- Clear square bottle for 30 mL of sterile medium, with 8 mL of air or more and lasting marks at 10, 20 and 30 mL. 500,000 a year.
- Depths are from the rim.
- Cap thread: 20-415, neck crest 19.7 mm, root 17.6, pitch 3.175, engaged from 3.4 to 11.3 deep. The cap presses on the rim outside 16.6 mm diameter with up to 340 N.
- Cap's plug seal: 14.4 mm across at 2.4 deep, needs 0.2 mm of squeeze. Its nose is 13.9 mm.
- Tamper ring: 20.8 mm inside down to 15.8 deep, 24 mm at its lower edge, 21.7 deep. Catch tips on a 20.8 mm circle, 18.8 deep, spring out 0.6 mm a side, then hold a 58 N pull after 0.6 mm of rise.
- Room: 39 mm square, 67.9 mm high.
- Stands on a 10 degree slope.
- -40 to +70 C, gamma, ethanol wipes.
- Two-half mould, no base insert.

The bottle must be clear, survive cold and gamma, and come from a two-half mould, so it is blow moulded in PETG. The mould parts across two corners, which lets all four faces draw.

At 38 mm square with a 1.3 mm wall, the inside section is about 1,220 mm². Each 10 mL is then 8.2 mm high, and the marks are moulded ticks that can't wipe off.

The bore is 14.2 mm, for 0.2 mm of squeeze on the seal, with a rounded lead-in from 15 mm. A 22 mm bead gives each catch 0.6 mm of grip. Its top is a cone that spreads the catches, its underside is square, and a 20.4 mm collar below backs their tips. The shoulder stays 1.1 mm clear of the ring.

The base is pushed up 2.5 mm, so the bottle stands on a rim 12.5 mm out towards each flat. A 0.4 mm channel lifts the pinch seam off the bench. The push-up has to strip warm from the mould, which needs a trial.

The part in FreeCAD (millimetres):

```python
"""Bottle. It stands on the bench at Z = 0, with its rim at Z = HEIGHT; the sizes of thread, lip and bead along the axis are depths below the rim."""

import math
import FreeCAD as App
import Part
from FreeCAD import Vector

WIDTH, HEIGHT = 38, 60
WALL = 1.3
CORNER_R, HEEL_R, SHOULDER_R, NECK_R = 7.5, 6.5, 6, 1
SHOULDER_Z, SHOULDER_ANGLE = 39.3, 33  # height of the shoulder's cone at the neck's diameter, and its fall
PUSH_UP_D, PUSH_UP_H, PUSH_UP_R = 16, 2.5, 3
DOME_R = (PUSH_UP_D**2 / 4 + PUSH_UP_H**2) / (2 * PUSH_UP_H)
SEAM_ANGLE, SEAM_H, SEAM_R = 45, 0.4, 8  # a shallow channel from corner to corner keeps the pinch seam off the bench
TICK_X, TICK_L, TICK_W, TICK_H = -8.8, 3.2, 0.8, 0.2
TICK_Z = (10.3, 18.5, 26.7)  # the levels of 10, 20 and 30 mL
NECK_CREST, NECK_D, CAP_ROOT, PITCH = 19.7, 17.6, 20.1, 3.175  # a semi-buttress thread with 0.4 of play
THREAD_D = (NECK_CREST + CAP_ROOT) / 2  # both halves are plain, at one size between the neck's crest and the cap's root
THREAD_TOP, THREAD_RAMP, TURNS = 3.4, 0.6, 2.5
THREAD_END = THREAD_TOP + TURNS * PITCH
BORE_D = 14.2  # sized by the blow pin
LIP_DEEP, SEAT_DEEP = 1, 2.7  # a flared pouring lip leads into the seal's seat, which ends above the thread
BEAD_D, BEAD_TOP, BEAD_LAND, BEAD_UNDER, BEAD_R = 22, 16.2, 17.2, 18.2, 0.6
COLLAR_D = 20.4  # under the bead: it backs the catches' tips, so that they can't fold


def tan(angle):
    return math.tan(math.radians(angle))


def shoulder_height(radius, inset):
    """Height of the shoulder's cone at a radius, so far inside the outer skin."""
    return SHOULDER_Z + (NECK_D / 2 - radius) * tan(SHOULDER_ANGLE) - inset / math.cos(math.radians(SHOULDER_ANGLE))


def ring(shape, radius, z):
    """The round edge about the bottle's axis with this radius and height."""
    return [e for e in shape.Edges
            if all(abs(math.hypot(v.X, v.Y) - radius) < 0.01 and abs(v.Z - z) < 0.01 for v in e.Vertexes)]


def revolved(points):
    """A solid about the bottle's axis from points (radius, height from the top[, fillet]), the first one sharp."""
    corners = [Vector(x, 0, HEIGHT + z) for x, z, *_ in points]
    edges = []
    last = corners[0]
    for i in range(1, len(points)):
        p = corners[i]
        if len(points[i]) == 2:
            edges.append(Part.makeLine(last, p))
            last = p
            continue
        r = points[i][2]
        before = (corners[i - 1] - p).normalize()
        after = (corners[(i + 1) % len(corners)] - p).normalize()
        half = before.getAngle(after) / 2
        start = p + before * (r / math.tan(half))
        end = p + after * (r / math.tan(half))
        middle = p + (before + after).normalize() * (r / math.sin(half) - r)
        edges.append(Part.makeLine(last, start))
        edges.append(Part.Arc(start, middle, end).toShape())
        last = end
    edges.append(Part.makeLine(last, corners[0]))
    return Part.Face(Part.Wire(edges)).revolve(Vector(0, 0, 0), Vector(0, 0, 1), 360)


def square_body(inset):
    """The body with its shoulder, heel and pushed-up base, so far inside the outer skin."""
    side = WIDTH - 2 * inset
    body = Part.makeBox(side, side, HEIGHT, Vector(-side / 2, -side / 2, inset))
    body = body.makeFillet(CORNER_R - inset, [e for e in body.Edges if e.BoundBox.ZLength > HEIGHT / 2])
    profile = Part.makePolygon([Vector(0, 0, 0), Vector(WIDTH, 0, 0), Vector(WIDTH, 0, shoulder_height(WIDTH, inset)),
                                Vector(0, 0, shoulder_height(0, inset)), Vector(0, 0, 0)])
    body = body.common(Part.Face(profile).revolve(Vector(0, 0, 0), Vector(0, 0, 1), 360))

    cone = [f for f in body.Faces if isinstance(f.Surface, Part.Cone)][0]
    shoulder = [e for e in cone.Edges if all(v.Z < SHOULDER_Z for v in e.Vertexes)]
    body = body.makeFillet(SHOULDER_R - inset, shoulder)
    base = min(body.Faces, key=lambda f: f.BoundBox.ZMax)
    body = body.makeFillet(HEEL_R - inset, base.Edges)

    body = body.cut(Part.makeSphere(DOME_R + inset, Vector(0, 0, PUSH_UP_H - DOME_R)))
    base = min(body.Faces, key=lambda f: f.BoundBox.ZMax)
    push_up = [e for e in base.Edges if isinstance(e.Curve, Part.Circle) and e.Curve.Radius > PUSH_UP_D / 3]
    body = body.makeFillet(PUSH_UP_R - inset, push_up)

    along = Vector(math.cos(math.radians(SEAM_ANGLE)), math.sin(math.radians(SEAM_ANGLE)), 0)
    start = Vector(0, 0, SEAM_H - SEAM_R) - along * WIDTH
    return body.cut(Part.makeCylinder(SEAM_R + inset, 2 * WIDTH, start, along))


def tick(z):
    """A raised level mark with sloping sides."""
    sections = []
    for height, inset in ((0, 0), (TICK_H, TICK_H * tan(50))):
        x, w, y = TICK_L / 2 - inset, TICK_W / 2 - inset, -WIDTH / 2 - height
        sections.append(Part.makePolygon([Vector(TICK_X + dx, y, z + dz)
                                          for dx, dz in ((-x, -w), (x, -w), (x, w), (-x, w), (-x, -w))]))
    return Part.makeLoft(sections, True, True)


def bottle_outside():
    """All that the bottle's outer skin encloses: body, collar, bead, neck, thread, lip and ticks."""
    neck, crest, bead, collar, seat = NECK_D / 2, THREAD_D / 2, BEAD_D / 2, COLLAR_D / 2, BORE_D / 2 + WALL
    finish = revolved([
        (0, 0), (0, -HEIGHT / 2), (collar, -HEIGHT / 2),
        (collar, -BEAD_UNDER), (bead, -BEAD_UNDER),
        (bead, -BEAD_LAND, BEAD_R),  # leads the catches over the bead
        (neck, -BEAD_TOP),
        (neck, -THREAD_END - THREAD_RAMP), (crest, -THREAD_END), (crest, -THREAD_TOP),
        (seat, -SEAT_DEEP), (seat, -LIP_DEEP), (neck, 0)])
    outside = square_body(0).fuse(finish)
    outside = outside.makeFillet(NECK_R, ring(outside, collar, shoulder_height(collar, 0)))
    return outside.fuse([tick(z) for z in TICK_Z])


def neck_inside():
    """The rounded lead-in, which follows the lip, then one smooth bore that widens to the throat behind the bead."""
    bore, throat, mouth = BORE_D / 2, COLLAR_D / 2 - WALL, NECK_D / 2 - WALL
    return revolved([(0, 0), (0, -HEIGHT / 2), (throat, -HEIGHT / 2), (throat, -BEAD_UNDER), (bore, -BEAD_TOP, WALL),
                     (bore, -LIP_DEEP, WALL), (mouth, 0)])


bottle = bottle_outside().cut(square_body(WALL)).cut(neck_inside())
throat = COLLAR_D / 2 - WALL
bottle = bottle.makeFillet(NECK_R + WALL, ring(bottle, throat, shoulder_height(throat, WALL)))

result = bottle
Part.show(result)
```
